The lower blade of a drone's right tip fin needs a core between two 0.5 mm facings; the drone stands on the blade's rear point in the store and may drag it on landing. Measure forward from that point and down from the root. The root runs from 170 to 452 mm, and the blade is 160 mm deep. It leans 8 degrees outward and is glued at the root to an upper blade along a horizontal plane. Four M4 threads in the wing tip lie 8 mm down, at 305, 337, 369 and 401 mm. A round metal foot, 9 mm across, fills the first 9 mm of the point, centred 155.5 mm down, and its 3.9 mm spigot reaches 16 mm into the blade. The ground may push the point up with 80 N. Yearly need: 150, used outdoors.

The blade has to be light, yet take 80 N far behind its screws. I rout a 4 mm plywood frame and leave its middle open for a light filler between the facings.

The load acts about 349 mm behind the middle of the screw row, which gives 28 N m. If the glued root helps nothing, an outer screw sees some 280 N, or 14 MPa on 5 mm of core and facings. The rim is therefore 18 mm deep along the root and 9 mm elsewhere.

Between the foot and a line 40 mm from the point the wood stays solid except for a slot, 4 mm wide and 19 mm long, in which the spigot is potted between the facings. The root is cut 8 degrees off square, so that both blades meet on the horizontal plane. Routing also rounds the outer edges to 1.5 mm. Paint protects the exposed edges.

CAD program (FreeCAD, mm):

```python
"""Lower fin core right."""

import math

import FreeCAD as App
import Part
from FreeCAD import Vector

RIGHT = 1
TOP = 1
BELLY = -1
WINDOW_R = 4
CLEAR_M4 = 4.5
FIN_T = 4
FIN_EDGE_R = 1.5
FIN_RIM, FIN_ROOT_RIM, FIN_POINT_LAND = 9, 18, 40  # the core is a plywood rim round a foam board, under plywood facings
FIN_H, FIN_LEAN = {TOP: 200, BELLY: 160}, {TOP: 14, BELLY: 8}  # both blades lean outward
FIN_NOSE, FIN_SHOULDER, FIN_NOTCH = 452, 275, 170
FIN_NOSE_R, FIN_SHOULDER_R, FIN_NOTCH_R = 12, 60, 14
FIN_SCREWS, FIN_SCREW_H = {TOP: (337, 369, 401), BELLY: (305, 337, 369, 401)}, {TOP: 6.5, BELLY: 8}  # M4
CAP_D, CAP_L = 9, 9
SPIGOT_SLOT = (4, 19)


def shrunk(corners, by):
    """The corners of an anticlockwise outline whose sides have moved in."""
    points, moved = [Vector(*c) for c in corners], []
    for before, here, after in zip(points[-1:] + points, points, points[1:] + points[:1]):
        first, second = (Vector(0, 0, 1).cross(side).normalize() for side in (here - before, after - here))
        moved.append(here + (first + second) * (by / (1 + first.dot(second))))
    return moved


def plate(points):
    """A flat plate as thick as the core, from its corners."""
    return Part.Face(Part.makePolygon(points + points[:1])).extrude(Vector(0, 0, FIN_T))


def upright(shape):
    """The edges of a plate that run through its thickness."""
    return [e for e in shape.Edges if e.BoundBox.ZLength > FIN_T / 2]


def fin_point(face):
    """Where a blade's edges would meet, so that it is as wide as its cap where that begins."""
    return CAP_L - CAP_D * (FIN_NOTCH - CAP_L) / (FIN_H[face] - CAP_D)


def fin_outline(face):
    """Both blades laid flat with this one toward +y, before their points are cut back for the caps."""
    outline = plate([
        Vector(FIN_NOSE, 0, 0),
        Vector(FIN_SHOULDER, FIN_H[face], 0),
        Vector(fin_point(face), FIN_H[face], 0),
        Vector(FIN_NOTCH, 0, 0),
        Vector(fin_point(-face), -FIN_H[-face], 0),
        Vector(FIN_SHOULDER, -FIN_H[-face], 0),
    ])
    for x, radius in ((FIN_NOSE, FIN_NOSE_R), (FIN_SHOULDER, FIN_SHOULDER_R), (FIN_NOTCH, FIN_NOTCH_R)):
        outline = outline.makeFillet(radius, [e for e in upright(outline) if abs(e.CenterOfMass.x - x) < 0.1])
    return outline.makeFillet(2 * FIN_EDGE_R, [e for e in upright(outline) if e.CenterOfMass.x < CAP_L])


def fin_bay(face, inset=0):
    """The opening in a core's rim, or with an inset the foam that fills it."""
    corners = shrunk([(FIN_NOTCH, 0), (FIN_NOSE, 0), (FIN_SHOULDER, FIN_H[face]), (fin_point(face), FIN_H[face])], FIN_RIM + inset)
    bay = plate(corners).common(
        Part.makeBox(FIN_NOSE, FIN_NOSE, FIN_T, Vector(FIN_POINT_LAND + inset, FIN_ROOT_RIM + inset, 0)))

    def from_shoulder(edge):
        return edge.CenterOfMass.distanceToPoint(corners[2])

    bay = bay.makeFillet(WINDOW_R - inset, sorted(upright(bay), key=from_shoulder)[1:])
    return bay.makeFillet(FIN_SHOULDER_R - FIN_RIM - inset, sorted(upright(bay), key=from_shoulder)[:1])


face = BELLY
side = RIGHT

part = fin_outline(face)
part = part.makeFillet(FIN_EDGE_R, [e for e in part.Edges if e.BoundBox.ZLength < FIN_T / 2])

# keep this blade only, from its cap on and above its leaning root
lean = math.tan(math.radians(FIN_LEAN[face]))
keep = [
    Vector(CAP_L, -FIN_T * lean, -FIN_T),
    Vector(CAP_L, 2 * FIN_H[face], -FIN_T),
    Vector(CAP_L, 2 * FIN_H[face], 2 * FIN_T),
    Vector(CAP_L, 2 * FIN_T * lean, 2 * FIN_T),
]
part = part.common(Part.Face(Part.makePolygon(keep + keep[:1])).extrude(Vector(FIN_NOSE, 0, 0)))

# spigot slot, open toward the cap
slot_r = SPIGOT_SLOT[0] / 2
slot_y = FIN_H[face] - CAP_D / 2
slot_start = CAP_L - SPIGOT_SLOT[1]
slot_end = CAP_L + SPIGOT_SLOT[1]
a = Vector(slot_start, slot_y - slot_r, 0)
b = Vector(slot_end - slot_r, slot_y - slot_r, 0)
c = Vector(slot_end - slot_r, slot_y + slot_r, 0)
d = Vector(slot_start, slot_y + slot_r, 0)
slot = Part.Face(Part.Wire([
    Part.LineSegment(a, b).toShape(),
    Part.Arc(b, Vector(slot_end, slot_y, 0), c).toShape(),
    Part.LineSegment(c, d).toShape(),
    Part.LineSegment(d, a).toShape(),
])).extrude(Vector(0, 0, FIN_T))

part = part.cut(fin_bay(face)).cut(slot)
for x in FIN_SCREWS[face]:
    part = part.cut(Part.makeCylinder(CLEAR_M4 / 2, FIN_T, Vector(x, FIN_SCREW_H[face], 0)))
if face != side:
    part = part.mirror(Vector(0, 0, 0), Vector(0, 0, 1))

result = part
Part.show(result)
```
